- Carries two diaphragm pumps side by side in the nose of a spraying drone.
- Datum: the aircraft's centre line and the rear pair of bosses, X forward, in mm.
- It rests on four plastic bosses for 3.5 mm tapping screws, at (0, ±22) and (48, ±24). Ribs on the floor end 2 below the bosses' tops.
- Each pump has four feet, 3 thick with 4.5 mm holes, at X 0 and 46 and Y ±39 and ±101.
- Pumps are lowered in from above and slid sideways into their hose socket, then fixed. Nothing can be reached from below.
- Each pump weighs 0.39 kg and runs at 3,000 rpm. Landings reach 2 g.
- Free room: X -14 to 66, Y ±130, but for a plastic tower of the frame, 20 mm square, that stands up through it at (48, 0).
- Wet, with traces of crop chemicals. 1,000 a year.

Nobody can hold a nut under the plate, so the plate itself has to take the pumps' threads. That settles its thickness: 5 mm gives an M4 screw seven turns. An M4 x 8 screw through a 3 mm foot then ends flush with the underside and stays clear of the ribs 2 mm below.

I laser-cut it from 5052 sheet, drill the small holes and tap the eight for the pumps. Anodising protects it from the wet.

The plate measures 66 x 216 mm, enough to reach all eight feet with at least 7 mm from hole centre to edge. Under each pump's body nothing is carried, so a 44 mm square window goes there. The two windows save about 50 g of 180 g. Their 8 mm corner radii avoid sharp inside corners. The front edge has a notch in the middle, 30 mm wide and 26 mm deep. It clears the frame's tower by 5 mm on each side and 8 mm behind.

The model, in build123d:

```python
"""Pump plate, its underside at Z 0. X counts from the aircraft's origin: the brief's datum, the rear pair of bosses, lies at X 254."""

from build123d import *

PUMP_X = 220
PUMP_Y = 70
PUMP_FEET = [(x, y) for x in (34, 80) for y in (-31, 31)]
PLATE = 5
PLATE_SCREWS = [(254, 22), (302, 24)]
PLATE_SIZE = (244, 310, 108)


def both_sides(half):
    """A closed outline, anticlockwise, from its left half, given from nose to tail."""
    return [*half, *((x, -y) for x, y in reversed(half) if y)]


def mirrored(points):
    return [(p[0], side * p[1], *p[2:]) for p in points for side in (1, -1)]


PUMP_TAPS = [(PUMP_X + x, side * PUMP_Y + y) for side in (1, -1) for x, y in PUMP_FEET]

x0, x1, half = PLATE_SIZE
with BuildPart() as plate:
    with BuildSketch() as outline:
        Polygon(*both_sides([(x1 - 26, 15), (x1, 15), (x1, half), (x0, half)]), align=None)
        fillet(outline.vertices(), 4)
        with Locations(*mirrored([(PUMP_X + 57, PUMP_Y)])):
            RectangleRounded(44, 44, 8, mode=Mode.SUBTRACT)
        with Locations(*mirrored(PLATE_SCREWS)):
            Circle(1.9, mode=Mode.SUBTRACT)
        with Locations(*PUMP_TAPS):
            Circle(2, mode=Mode.SUBTRACT)
    extrude(amount=PLATE)

result = plate.part
```
